We need the sloping member in the front wall of a dye dispenser, above the operator's desk. It closes the sloping lower edge of a small window and braces two upright posts.

Take as datum the point where its centre line meets the left post's face. The right post's face is 360 mm away, and the centre line rises at 45° between them. Both posts are anodised slot profile, 40 mm deep front to back, with 8.2 mm slots on their inner faces for M6 nuts.

A 5 mm pane weighing 0.8 kg stands on the member with a soft sealing strip, 4 mm thick before it is squeezed, beside it, and must be held on both faces. The outside gets splashed with dye and is wiped down, so it should have no grooves. Twenty a year.

The member has to hold a pane along its length, join two slotted posts and look closed from outside. A 40 x 40 slot profile in 6063-T6 does all three as bought. Its slot is 8.2 mm wide and 12.5 mm deep. Beside the pane that leaves 8.2 - 5 = 3.2 mm, so the 4 mm strip is squeezed by 0.8 mm and grips the pane. I choose the section with one closed face and turn that face outward.

Both ends are mitred at 45° so that they lie flat on the upright posts. The two cuts are parallel. Each long edge is 360 x √2 = 509 mm, and the piece measures 549 mm from tip to tip.

There are no holes. Flat plates on the inner face can bridge to the posts with slot nuts, so the joint can be shifted until the pane's slot lines up. The stock comes anodised, so sawing is the only work. The bare cut ends are covered by the posts.

The part in FreeCAD (millimetres):

```python
"""Front strut. Its origin is the datum on the left post's face; z runs up the sloping centre line, -y faces outward and -x toward the pane."""

import math
import FreeCAD as App
import Part
from FreeCAD import Vector

Z = Vector(0, 0, 1)
LENGTH = 3000
CELL, WIDE = 40, 80  # slot-8 profile system: one cell, two cells
SLOT, LIP, SLOT_DEPTH, PORT = 8.2, 3.5, 12.5, 6.8  # the port is the core size of M8
PARTITION_X = 2540
END_X = LENGTH - WIDE
STRUT_RUN = END_X - PARTITION_X - CELL / 2


def prism(points, direction):
    points = [Vector(*p) for p in points]
    return Part.Face(Part.makePolygon(points + points[:1])).extrude(direction)


def slot_bar(z, height):
    """A one-cell slot-8 bar from z upward; the slot of its -y face is closed."""
    half = CELL / 2
    roof, floor = half - LIP, half - SLOT_DEPTH
    bar = Part.makeBox(CELL, CELL, height, Vector(-half, -half, z))
    bar = bar.makeFillet(2, [e for e in bar.Edges if e.BoundBox.ZLength > height / 2])

    closed = [(floor, -5.5, z), (floor + 4.5, -10, z), (roof, -10, z),
              (roof, 10, z), (floor + 4.5, 10, z), (floor, 5.5, z)]
    mouth = [(roof, -SLOT / 2, z), (half + 1, -SLOT / 2, z),
             (half + 1, SLOT / 2, z), (roof, SLOT / 2, z)]
    opened = closed[:3] + mouth + closed[3:]

    cuts = [Part.makeCylinder(PORT / 2, height, Vector(0, 0, z))]
    for angle in (0, 90, 180, 270):
        slot = prism(closed if angle == 270 else opened, Z * height)
        corner = Part.makeBox(5, 5, height, Vector(12.5, 12.5, z))
        cuts += [s.rotated(Vector(0, 0, 0), Z, angle) for s in (slot, corner)]
    return bar.cut(cuts)


hand = 1

length = STRUT_RUN * math.sqrt(2)
bar = slot_bar(-CELL, length + 2 * CELL)

# both ends are mitred at 45 degrees
rise = hand * CELL
between = prism(
    [(-CELL, -CELL, rise), (CELL, -CELL, -rise), (CELL, -CELL, length - rise), (-CELL, -CELL, length + rise)],
    Vector(0, 2 * CELL, 0),
)

result = bar.common(between)
Part.show(result)
```
